- Joins one phase of a motor's winding to the plug of its power lead.
- Datum: the housing's outlet seat and the pin's upright axis.
- Upper end: enters a socket contact made for a 1 mm round pin, and reaches 5.9 mm above the seat.
- Lower end: is soldered into a 1.3 mm hole of a circuit board that stands upright. The hole's axis lies 9.4 mm below the seat. The board's near face is 1 mm from the upright axis, and it is 1.6 mm thick.
- It is held in between by a plastic moulding.
- Current: 2.4 A steady, 9.5 A peak.
- Heat: the housing reaches 95 °C, and the winding, next to the lower end, 130 °C.
- 300,000 a year, three to a motor.

Socket and board face at right angles, so one wire with one bend does the job, with no joint between plug and board.

The pin is 1 mm brass wire, cut, pointed, bent and tinned. Brass is stiff enough to plug, and tin suits both the solder and the contact. At 2.4 A the 0.79 mm² section carries 3 A/mm², and at the peak 12 A/mm².

- **Upright leg:** 15.3 mm, from 5.9 above the seat to 9.4 below it.
- **Foot:** 3.6 mm from the upright axis, which passes the board and stands 1 mm out behind it for the solder.
- **Bend:** 1.3 mm radius on the centre line. Its last 0.3 mm lies inside the board's hole, where the wire's inner side strays by 0.06 mm, against 0.15 mm of play.
- **Ends:** chamfered by 0.15 mm, to enter socket and board.

The part in build123d (millimetres):

```python
"""Phase pin. It stands on the z axis, with z = 0 at the seat; its foot points rearward, through the connection board."""

from build123d import *

SEAT_Y = 29  # milled seat of the power outlet
PHASE_PIN_D, PHASE_PIN_BEND = 1, 1.3
PHASE_PIN_Z = 63.3
PHASE_PIN_TOP = 5.9
STATOR_SHEET, STATOR_SHEETS = 0.35, 100
STACK_L = STATOR_SHEET * STATOR_SHEETS  # bonded under a gauge to +-0.2
STACK_Z = 20
STACK_END = STACK_Z + STACK_L
INSULATOR_H = 7
PIN_CHAMFER = 0.15
STANDOFF_H = 2.3
RING_BOARD_T = 1.6
RING_BOARD_Z = STACK_END + INSULATOR_H + STANDOFF_H
PHASE_PAD_Y = 19.6
PHASE_PIN_DROP = SEAT_Y - PHASE_PAD_Y
PHASE_PIN_LEG = RING_BOARD_Z + RING_BOARD_T + 1 - PHASE_PIN_Z

with BuildPart() as pin:
    with BuildLine() as path:
        FilletPolyline((0, 0, PHASE_PIN_TOP), (0, 0, -PHASE_PIN_DROP), (0, -PHASE_PIN_LEG, -PHASE_PIN_DROP), radius=PHASE_PIN_BEND)
    with BuildSketch(Plane.XY.offset(PHASE_PIN_TOP)):
        Circle(PHASE_PIN_D / 2)
    sweep(path=path.line)
    chamfer([end.edge() for end in pin.faces().filter_by(GeomType.PLANE)], PIN_CHAMFER)

result = pin.part
```
